A robot's gripper clamps sheet-metal panels between two round pads, one at each end of the panel. This is the gripping face.
- It covers a flat steel disc 90 mm in diameter, and is renewed together with that disc.
- Clamping force: 785 N, straight onto the face.
- Each pair holds a panel of 25 kg when dry or 12 kg when oily, with a threefold reserve against slipping.
- The panel's ends may be thin cut edges, at any place on the face. Nothing hard may stand out.
- Oil from the sheet, indoor temperatures.
- Two per gripper, so 800 a year, plus spares.

The panel hangs by friction alone. Two faces at 785 N must hold 3 x 25 x 9.81 = 736 N, which needs a friction of 0.47 dry. With 12 kg oily it is 0.22. Rubber can give that; the oily case has to be tested.

NBR is chosen because it does not swell in oil. The piece is a plain disc of 90 mm, the full size of its steel backing, since an edge may land anywhere. It has no holes: it is bonded, so no screw head can mark the panel. It is 5 mm thick, which lets a cut edge sink in a little. Over the whole face the pressure is only 785 / 6,362 = 0.12 MPa, but a thin edge will wear it, and so it is a spare part.

Cutting it from sheet needs no mould.

CAD program (build123d, mm):

```python
"""Pad rubber."""

from build123d import *

SIDES = {"+X": (1, 0, 0), "-X": (-1, 0, 0), "+Y": (0, 1, 0), "-Y": (0, -1, 0), "+Z": (0, 0, 1), "-Z": (0, 0, -1)}


def point(side, at, spot=(0, 0)):
    """A spot is (y, z) on an X side, (x, z) on a Y side and (x, y) on a Z side."""
    u, v = spot
    return {"X": (at, u, v), "Y": (u, at, v), "Z": (u, v, at)}[side[1]]


def plane(side, at=0, spot=(0, 0)):
    return Plane(point(side, at, spot), x_dir=(0, 1, 0) if side[1] == "X" else (1, 0, 0), z_dir=SIDES[side])


PAD = (90, 13)
PAD_RUBBER = 5


def outline(corners, on=Plane.XY):
    """A closed sketch through corners (u, v), or (u, v, radius) where it is rounded."""
    with BuildSketch() as sketch:
        Polygon(*[c[:2] for c in corners], align=None)
        for u, v, radius in (c for c in corners if len(c) > 2):
            fillet(sketch.vertices().sort_by_distance((u, v, 0))[0], radius)
    return on * sketch.face()


def spin(profile, axis="Z", spot=(0, 0), mode=Mode.ADD):
    """Revolves a profile (r, position along the axis) about the axis through spot."""
    frame = plane("+" + axis, 0, spot)
    section = outline(profile, Plane(frame.origin, x_dir=frame.x_dir, z_dir=-frame.y_dir))
    return revolve(section, Axis(frame.origin, frame.z_dir), mode=mode)


def rod(d, start, end, axis="Z", spot=(0, 0), bore=0, mode=Mode.ADD):
    return spin([(bore / 2, start), (d / 2, start), (d / 2, end), (bore / 2, end)], axis, spot, mode)


with BuildPart() as part:
    rod(PAD[0], 0, PAD_RUBBER)

result = part.part
```
